We need the hollow shaft of a gearless steering motor, 20,000 a year. It joins rotor, steering wheel and the tractor's steering shaft. Heights are from the motor's underside.

- Bearings, both 7 mm wide: 45 mm bore from 13.3 mm, 50 mm bore from 62 mm.
- Seal lips: 45 mm below 8.3 mm, 55 mm between 71 and 79 mm.
- Rotor carrier: 50 mm bore, from 36.1 mm up to the upper bearing. It goes on from below and brings 18 N m.
- Wheel plate: seats at 87.5 mm, with a 58.3 mm hole and six M4 screws on a 72 mm circle.
- Adapter sleeve: 40 mm body from above, down to 15 mm; its flange seats at 90 mm, with six M4 screws between those on a 48 mm circle.
- Housing: recess of 44 mm radius, floor at 79.5 mm.

A driver's 200 N at 190 mm radius passes from wheel plate to sleeve.

Everything but the wheel and sleeve goes on from below, so the shaft steps up from 45 to 50 to 55 mm and ends in a flange at the top. Upset forging in C45 gathers that flange without cutting away a thick bar. The shank is induction-hardened and its journals ground for the seal lips.

The flange is 84 mm across and 7 mm thick. It runs 1 mm above the housing's recess and takes the wheel's screws. A 58 mm pilot centres the plate and carries the sleeve's threads, so the driver's load crosses only the shaft's head.

The 50 mm journal is 0.016 mm larger over the bearing's own width, so the bearing slides freely until it reaches its seat.

A 6 mm key carries the rotor's torque: 18 N m at 25 mm radius is 720 N. Its seat is 3.5 mm deep and leaves 1.5 mm of wall over the 40 mm bore. A circlip groove of 47 mm diameter holds the carrier up.

The model, in build123d:

```python
"""Rotor shaft."""

import math
from build123d import *

MOTOR_H = 87.5
BEARING_PRESS = 0.016
UPPER_BEARING, LOWER_BEARING = (50, 65, 7), (45, 58, 7)  # 61810 and 61809: bore, outside, width
UPPER_SEAL = (55, 72, 8)
UPPER_BEARING_Z = 62
LOWER_BEARING_Z = 13.3
SHAFT_BORE, SHAFT_END, FLANGE_R, FLANGE_Z, PILOT_R, PILOT_TOP = 40, 1, 42, 80.5, 29, 90
CIRCLIP_Z, CIRCLIP_T, CIRCLIP_GROOVE_R = 34, 2, 23.5  # DIN 471 50 x 2
KEY_W = 6
KEY_L = 14
KEY_Z = 46
KEYSEAT = 3.5
WHEEL_SCREW_R, SLEEVE_SCREW_R, FLANGE_SCREWS = 36, 24, range(0, 360, 60)  # M4 12.9 at 4.5 N m: the wheel grips with 190 N m, the sleeve with 130
UP = (Align.CENTER, Align.CENTER, Align.MIN)


def tan(degrees):
    return math.tan(math.radians(degrees))


def polar(radius, degrees):
    return radius * math.cos(math.radians(degrees)), radius * math.sin(math.radians(degrees))


def corners(points):
    """For each corner (x, y) or (x, y, radius) of a closed outline: the point, or its arc's start, middle and end."""
    out = []
    for before, here, after in zip(points[-1:] + points[:-1], points, points[1:] + points[:1]):
        p = Vector(*here[:2])
        if len(here) < 3:
            out.append((p,))
            continue
        a, b = (Vector(*before[:2]) - p).normalized(), (Vector(*after[:2]) - p).normalized()
        half = math.acos(a.dot(b)) / 2
        leg = here[2] / math.tan(half)
        out.append((p + a * leg, p + (a + b).normalized() * here[2] * (1 / math.sin(half) - 1), p + b * leg))
    return out


def outline(*points):
    """The face inside corners (x, y) or (x, y, radius)."""
    ends, edges = corners(points), []
    for here, after in zip(ends, ends[1:] + ends[:1]):
        if len(here) == 3:
            edges.append(Edge.make_three_point_arc(*here))
        edges.append(Edge.make_line(here[-1], after[0]))
    face = Face(Wire(edges))
    return face if face.normal_at().Z > 0 else -face


def section(*points):
    """A half section (radius, z) to revolve about z."""
    return Plane.XZ * outline(*points)


def drilled(d, depth, tap=None, tap_depth=0):
    """A blind hole from z = 0 down, with its drill point; a thread stands at its major diameter."""
    mouth = ((tap / 2, 0), (tap / 2, -tap_depth), (d / 2, -tap_depth)) if tap else ((d / 2, 0),)
    return Solid.revolve(section((0, 0), *mouth, (d / 2, -depth), (0, -depth - d / 2 * tan(20))), 360, Axis.Z)


TAPPED = {3: (2.5, 7, 3, 5.8), 4: (3.3, 12.5, 4, 10), 5: (4.2, 10.4, 5, 8.9), 6: (5, 13, 6, 10.5)}  # drill, its depth, thread, its depth
UPPER_SHOULDER = UPPER_BEARING_Z + UPPER_BEARING[2]
LOWER_SHOULDER = LOWER_BEARING_Z + LOWER_BEARING[2]
LOWER_JOURNAL_R, UPPER_JOURNAL_R, SEAL_TRACK_R, CIRCLIP_GROOVE_W = (LOWER_BEARING[0] + BEARING_PRESS) / 2, UPPER_BEARING[0] / 2, UPPER_SEAL[0] / 2, CIRCLIP_T + 0.15
SHAFT_SHANK = ((LOWER_JOURNAL_R - 1.4, SHAFT_END), (LOWER_JOURNAL_R, SHAFT_END + 3.7), (LOWER_JOURNAL_R, LOWER_SHOULDER), (UPPER_JOURNAL_R - 0.6, LOWER_SHOULDER),
               (UPPER_JOURNAL_R, LOWER_SHOULDER + 0.6), (UPPER_JOURNAL_R, UPPER_SHOULDER), (SEAL_TRACK_R - 0.8, UPPER_SHOULDER), (SEAL_TRACK_R, UPPER_SHOULDER + 2),
               (SEAL_TRACK_R, FLANGE_Z, 1), (FLANGE_R - 0.5, FLANGE_Z), (FLANGE_R, FLANGE_Z + 0.5))
SHAFT_HEAD = ((PILOT_R - 0.5, PILOT_TOP), (PILOT_R, PILOT_TOP - 0.5), (PILOT_R, MOTOR_H), (FLANGE_R - 0.5, MOTOR_H), (FLANGE_R, MOTOR_H - 0.5))
SHAFT_INSIDE = ((SHAFT_BORE / 2 + 0.5, PILOT_TOP), (SHAFT_BORE / 2, PILOT_TOP - 0.5), (SHAFT_BORE / 2, SHAFT_END))


def ring(outer, inner, high):
    with BuildPart() as part:
        Cylinder(outer / 2, high, align=UP)
        Hole(inner / 2)
    return part.part


with BuildPart() as shaft:
    revolve(section(*SHAFT_SHANK, *reversed(SHAFT_HEAD), *SHAFT_INSIDE), Axis.Z)
    with Locations((0, 0, UPPER_BEARING_Z)):  # the bearing slides over the carrier's seat, and is tight only here
        add(ring(UPPER_BEARING[0] + BEARING_PRESS, SHAFT_BORE, UPPER_BEARING[2]))
    with Locations((0, 0, CIRCLIP_Z + CIRCLIP_T - CIRCLIP_GROOVE_W)):
        add(ring(2 * SEAL_TRACK_R, 2 * CIRCLIP_GROOVE_R, CIRCLIP_GROOVE_W), mode=Mode.SUBTRACT)
    with BuildSketch(Plane.YZ.offset(UPPER_JOURNAL_R - KEYSEAT)):
        with Locations((0, KEY_Z)):
            SlotOverall(KEY_L, KEY_W, rotation=90)
    extrude(amount=KEY_W, mode=Mode.SUBTRACT)
    with Locations(*[(*polar(WHEEL_SCREW_R, a), FLANGE_Z) for a in FLANGE_SCREWS]):
        Cylinder(4 / 2, MOTOR_H - FLANGE_Z, align=UP, mode=Mode.SUBTRACT)
    with Locations(*[(*polar(SLEEVE_SCREW_R, a + 30), PILOT_TOP) for a in FLANGE_SCREWS]):
        add(drilled(*TAPPED[4]), mode=Mode.SUBTRACT)

result = shaft.part
```
